Carries a gripping pad and sets the part size. Datum: inner screw on the tooth line at the widest setting; u outward, w up, square to it.
- Arm above: 10 mm wide, 1.5 mm right-angled teeth on the line w = 0. M4 x 10 screws, heads seated at w 5.6, enter from above through a slot. Their centres can lie from u -6 to 11.5.
- Setting: up to 15 mm inward, tooth by tooth, two screws 9.5 apart at each position. A setter reads it from either side, against a line engraved on the arm at u 0.5.
- Pad: back 26.5 x 20, centred at u 28.2, w -32.4, lower end leaning outward 9.5° from the w axis. Four rubber pegs, 13.5 apart along and 11 across; necks 3 mm wide and 2 long, heads 4 wide and 2.2 long, which mustn't stand out.
- Load: 16 N outward on the pad.
- 2,000 per year.

Two screws must fall inside a 17.5 mm slot at all eleven settings. Two holes can't do that over 15 mm of travel, so there are three, at 0, 9.5 and 19 mm: the first pair for settings 0 to 4, the second for 5 to 10.

The L shape is sawn from stock 6061-T6 angle, which leaves less to mill than a block, then milled all over and anodised. The upper leg is 5.5 mm thick and gives the screws about 4 mm of thread. At the free third hole, 16 N × 30 mm on a section 6 × 5.1 mm gives about 18 MPa.

The lower leg widens from 10 to 20 mm to back the whole pad. It is 4.5 mm thick: 2 mm for the peg's neck and a 2.5 mm counterbore that hides its head. Engraved ticks on both sides, one a tooth, show the setting.

The part in FreeCAD (millimetres):

```python
"""Finger. Origin: the inner screw hole, on the teeth's pitch line."""

import FreeCAD as App
import Part
from FreeCAD import Vector
from math import cos, radians, sin

M4 = 4
ARM_W = 10
ARM_SLOPE = 8.5
TOOTH_PITCH, TOOTH_LAND = 1.5, 0.2
SCREW_PITCH = 9.5
FINGER_FROM, FINGER_TO, FINGER_T, FINGER_END_R = -5.5, 27.3, 5.5, 3
LEG_W, LEG_T, LEG_L, LEG_LEAN, LEG_ROOT_R, TIP_R, SHOULDER_W = 20, 4.5, 45.3, 1, 3.5, 1.8, -9.5
SHOULDER_R = 0.76  # the blend from neck to shoulder takes the corner of the nearest bull-nose mill
TICKS = 21
TICK_DEPTH = 0.15
TICK_SHORT = 1.5
TICK_LONG = 2.2
PEG_ACROSS, PEG_ALONG, PEG_RECESS_D = 11, 13.5, 5.2
PEG_D = 3
PEG_NECK_L = 2
PAD_L = 26.5
ROOT = TOOTH_PITCH / 4
CREST = ROOT - TOOTH_LAND / 2
FINGER_GAPS = [FINGER_FROM + k * TOOTH_PITCH for k in range(TICKS + 2)]
SCALE = [(u, TICK_SHORT if k % 5 else TICK_LONG) for k, u in enumerate(FINGER_GAPS[1:-1])]
FINGER_HOLES = [k * SCREW_PITCH for k in range(3)]
LEG_ANGLE = ARM_SLOPE + LEG_LEAN
# the lower leg's outer face on the finger
LEG = App.Placement(Vector(FINGER_TO, 0, 0), App.Rotation(Vector(0, 1, 0), -LEG_ANGLE))


def polar(length, angle):
    return Vector(length * cos(radians(angle)), 0, length * sin(radians(angle)))


def meet(a, a_angle, b, b_angle):
    """Where two lines cross, each given by a point and an angle."""
    way, other = polar(1, a_angle), polar(1, b_angle)
    return a + way * ((b - a).cross(other).y / way.cross(other).y)


def vee_groove(place, way, depth):
    """A right-angled groove along way, which reaches so deep from its place."""
    across = Vector(depth, 0, 0)
    down = way.cross(Vector(1, 0, 0)).normalize() * depth
    corners = [place + across, place + down, place - across, place - down]
    return Part.Face(Part.makePolygon(corners + corners[:1])).extrude(way)


def finger_outline():
    """The (point, radius) corners of the side view, listed anticlockwise."""
    upright = 90 + LEG_ANGLE
    inner = LEG.multVec(Vector(-LEG_T, 0, -LEG_L))
    outer = LEG.multVec(Vector(0, 0, -LEG_L))
    end = Vector(FINGER_FROM, 0, -ROOT)
    top, bottom = Vector(0, 0, CREST), Vector(0, 0, -FINGER_T)
    return [
        (meet(outer, upright, top, 0), 0),
        (meet(end, upright, top, 0), 0),
        (meet(end, upright, bottom, 0), FINGER_END_R),
        (meet(inner, upright, bottom, 0), LEG_ROOT_R),
        (inner, 0),
        (outer, TIP_R)]


corners = finger_outline()
points = [point for point, _ in corners]
side = Part.Face(Part.makePolygon(points + points[:1]))
side.translate(Vector(0, -LEG_W / 2, 0))
finger = side.extrude(Vector(0, LEG_W, 0))
for point, radius in corners:
    if radius:
        # The edges across the finger have their middles on the side view's corners
        edges = [e for e in finger.Edges if e.CenterOfMass.distanceToPoint(point) < 1e-4]
        finger = finger.makeFillet(radius, edges)

shoulders = []
for y in (-LEG_W + ARM_W / 2, ARM_W / 2):
    box = Part.makeBox(2 * LEG_L, LEG_W - ARM_W, LEG_W, Vector(-LEG_L, y, SHOULDER_W))
    shoulders.append(box.makeFillet(SHOULDER_R, [e for e in box.Edges if e.Length > LEG_L]))
finger = finger.cut(shoulders)

finger = finger.cut([
    vee_groove(Vector(u, -ARM_W, CREST), Vector(0, 2 * ARM_W, 0), CREST + ROOT) for u in FINGER_GAPS])

finger = finger.cut([
    Part.makeCylinder(M4 / 2, -2 * SHOULDER_W, Vector(u, 0, SHOULDER_W)) for u in FINGER_HOLES])

pegs = []
for z in (PAD_L / 2 - LEG_L - PEG_ALONG / 2, PAD_L / 2 - LEG_L + PEG_ALONG / 2):
    for y in (-PEG_ACROSS / 2, PEG_ACROSS / 2):
        hole = Part.makeCylinder(PEG_D / 2, 2 * LEG_T, Vector(-2 * LEG_T, y, z), Vector(1, 0, 0))
        recess = Part.makeCylinder(PEG_RECESS_D / 2, LEG_T, Vector(PEG_NECK_L - LEG_T, y, z), Vector(1, 0, 0))
        pegs.append(hole.fuse(recess).transformed(LEG.toMatrix()))
finger = finger.cut(pegs)

# The setting scale on both sides: a tick for each tooth
finger = finger.cut([
    vee_groove(Vector(u, y, 0), Vector(0, 0, -length), TICK_DEPTH)
    for u, length in SCALE for y in (-ARM_W / 2, ARM_W / 2)])

result = finger.removeSplitter()
Part.show(result)
```
